Please design the inside rib for the side walls of an oil-filled transformer tank. Each wall is 4 mm plate and must hold 55 kPa; two ribs per side, 250 and 465 mm behind the tank's front, each carry a strip of wall about 230 wide.

Heights are from the pad. The floor's top is at 30. At the top, the wall bends inward with a 46 mm inside radius and runs on level, its underside at 756. A ledge for the cover hangs under that level part, and its near edge is 56 mm from the wall's inner face.

The wall should be supported over its full height, bend included. The ribs stand in oil once the tank is filled. Four go in each transformer, so we need 4,000 a year.

Supporting the bend as well as the flat wall sets this rib's outline. Its upper back corner is cut to a 46 mm radius, so it lies against the shoulder and ends square under the level top. A straight rib would have to stop at the start of the bend, 46 lower.

The rib is 8 mm S355, laser cut flat, 726 long and 50 deep. The depth leaves 6 to the cover's ledge. Bending between floor and top is 0.055 × 230 × 726²/8 = 0.83 kN·m. With a 160 mm strip of wall the modulus is about 6.3 cm³, so the stress is 132 MPa, well under the yield of 355.

At the floor the rib tapers at 45° to a foot 20 deep. That avoids a stiff, full-depth end bearing on a 4 mm floor.

The part in CadQuery (millimetres):

```python
"""Side stiffener. It stands on the floor and runs up into the shoulder. z = 0 is the floor's top, 30 above the pad; y = 0 is the wall's inner face, and y runs into the tank"""

import cadquery as cq

TANK_H = 760
SHOULDER_R = 50
WALL = 4
INNER_H = TANK_H - WALL
FLOOR_Z = 26  # the floor stands clear of the pad
FLOOR_TOP = FLOOR_Z + WALL
RIB_T = 8
SIDE_RIB_H = 50
RIB_NOSE = 20

length = INNER_H - FLOOR_TOP
rib = (
    cq.Workplane("YZ")
    .polyline([(0, 0), (RIB_NOSE, 0), (SIDE_RIB_H, SIDE_RIB_H - RIB_NOSE), (SIDE_RIB_H, length), (0, length)])
    .close()
    .extrude(RIB_T / 2, both=True)
    .edges("|X")
    .edges("<Y")
    .edges(">Z")
    .fillet(SHOULDER_R - WALL)
)

result = rib
```
